One motor drives both front wheels of a pool robot through this shaft, which carries 0.2 N m and has its ends in chlorinated water. Distances are in mm from its middle, left positive. Plain bushes of 8.25 bore support it from 98.9 to 105.9 on each side, and lip seals for an 8 mm shaft run from 106.9 to 113.9; they are pushed on over the ends. The input gear's hub ends at 98.6 on the left and is driven by a 2.5 cross pin at 91. The pinions, of 12 pitch radius, are driven by such pins at ±135.75. Their teeth are centred at ±143.1 and their outer faces lie at 147.1. The wheel discs turn at ±150.7. End play between the bushes should be 0.3 each way; 30,000 a year.

Water at the ends and rubbing lips in between call for 316 stainless, turned from bar and then ground where seals and bushes run. The seals set the 8 mm diameter, and it is stiff enough. If one pinion takes all the torque, its teeth push with 0.2 N m / 12 mm = 17 N, or 18 N with the pressure angle. At 41 mm beyond the bush's middle this bends the shaft to about 14 MPa, and to about 30 MPa at 91 on the left, where the cross hole halves the section modulus. The input gear's own push adds a little, and 316 bears far more.

The length is 298.8 mm, which leaves 1.3 mm to each wheel disc, or 1.0 mm with the end play taken up. Three 2.5 mm cross holes take the drive pins.

Three grooves of 7 mm diameter take clips. The outer two keep the pinions on. The third, at 98.6 on the right, faces the bush there as the gear's hub does on the left, and together they leave the 0.3 mm of end play each way.

Seal lips must pass the ends and the outer holes, so the ends are chamfered by 0.4 mm and every hole is countersunk to 3.2 mm. The lips also pass the outer two grooves, whose edges stay sharp, so the seals are pushed on over a thin sleeve that covers these, before the outer pins go in.

CAD program (CadQuery, mm):

```python
"""Cross shaft."""

import cadquery as cq

AXLE_D = 8
CLIP_D = 7
CLIP_T = 0.9
BUSH_L = 7
FACE = 8
SHAFT_HALF = 149.4
PINION_X = 134.6
GEAR_X = 78
PIN_D = 2.5
PIN_AT = 5
END_PLAY = 0.3
RATCHET_DEEP = 2.4
RATCHET_L = 12.5
PINION_CLIP_X = PINION_X + RATCHET_L + 0.1
SEAL_W = 7
SEAL_X = 114.2
BOX_BUSH_X = SEAL_X - SEAL_W - 1.3
THRUST_X = BOX_BUSH_X - BUSH_L - END_PLAY  # the gear's hub on the left and a clip on the right keep the shaft between the bushes

SHAFT_CHAMFER, SINK_D = 0.4, 3.2  # ends and cross holes have no sharp edge; the seals go on over a sleeve, before the outer pins
PINION_PIN_X = PINION_X + RATCHET_DEEP - PIN_D / 2
SHAFT_PINS = -PINION_PIN_X, GEAR_X + FACE + PIN_AT, PINION_PIN_X
SHAFT_CLIPS = -PINION_CLIP_X - CLIP_T - 0.05, -THRUST_X, PINION_CLIP_X  # where each groove begins

ring = cq.Workplane("XY").circle(AXLE_D).circle(CLIP_D / 2).extrude(CLIP_T + 0.05)

r, mouth = AXLE_D / 2 + 0.2, SINK_D / 2 + 0.2
throat = r - mouth + PIN_D / 2
hole = (
    cq.Workplane("XZ")
    .polyline([(0, -r), (mouth, -r), (PIN_D / 2, -throat), (PIN_D / 2, throat), (mouth, r), (0, r)])
    .close()
    .revolve(360, (0, 0, 0), (0, 1, 0))
    .rotate((0, 0, 0), (1, 0, 0), 90)
)

holes = cq.Workplane("XY").pushPoints([(0, 0, z) for z in SHAFT_PINS]).eachpoint(hole.val())
grooves = cq.Workplane("XY").pushPoints([(0, 0, z) for z in SHAFT_CLIPS]).eachpoint(ring.val())

shaft = (
    cq.Workplane("XY")
    .cylinder(2 * SHAFT_HALF, AXLE_D / 2)
    .edges("%CIRCLE")
    .chamfer(SHAFT_CHAMFER)
    .cut(holes)
    .cut(grooves)  # for clips DIN 6799 7
)

result = shaft
```
